Two matched 25 x 47 x 12 mm angular contact bearings stand back to back in a 47 mm H5 bore, and this part keeps their outer rings apart. Those rings offer flat faces from 38.5 to 45.8 mm in diameter; the inner rings are clamped over a spacer 8 mm long and 30 mm across. Mounted on its shaft the pair would run too tight, and has to be eased by 0.010 mm along the axis. Thrust reaches 372 N and speed 24,000 rpm. An error of a few microns in length or parallelism shifts the preload or tilts a ring. 2,000 a year.

Length is what matters here. In a back-to-back pair, clamping the inner rings together makes the preload, so bringing the outer rings closer relieves it. I therefore make this spacer 7.99 mm long, 0.010 mm less than the inner one.

That difference must hold within 0.002 mm. The ring is turned from 100Cr6, hardened to 58 HRC and ground, and its faces are lapped together with those of its inner partner. That brings both to the same 8 mm, so this ring is then lapped alone until it is 0.010 mm shorter. Starting from equal lengths, only the difference has to be gauged, which is easier than holding two separate lengths.

The outside is 46.95 mm, so the ring slides into the bore without locating anything. The 41 mm inside leaves a contact 2.4 mm wide on the outer rings and stands 5.5 mm clear of the turning inner spacer.

CAD program (build123d, mm):

```python
"""Outer spacer."""

from build123d import *

FRONT_OD = 47
SPACER_L = 8
SPACER_OFFSET = 0.01  # the outer spacer is shorter, which sets the mounted pair to 100 N cold; the warm shaft adds the rest
OUTER_SPACER = (FRONT_OD - 0.05, FRONT_OD - 6, SPACER_L - SPACER_OFFSET)


def turned(outside, inside):
    with BuildPart() as piece:
        with BuildSketch(Plane.XZ):
            Polygon(*[(d / 2, z) for d, z in outside + inside[::-1]], align=None)
        revolve(axis=Axis.Z)
    return piece.part


def ring(d, bore, face, other_face=0):
    ends = sorted((face, other_face))
    return turned([(d, z) for z in ends], [(bore, z) for z in ends])


result = ring(*OUTER_SPACER)
```
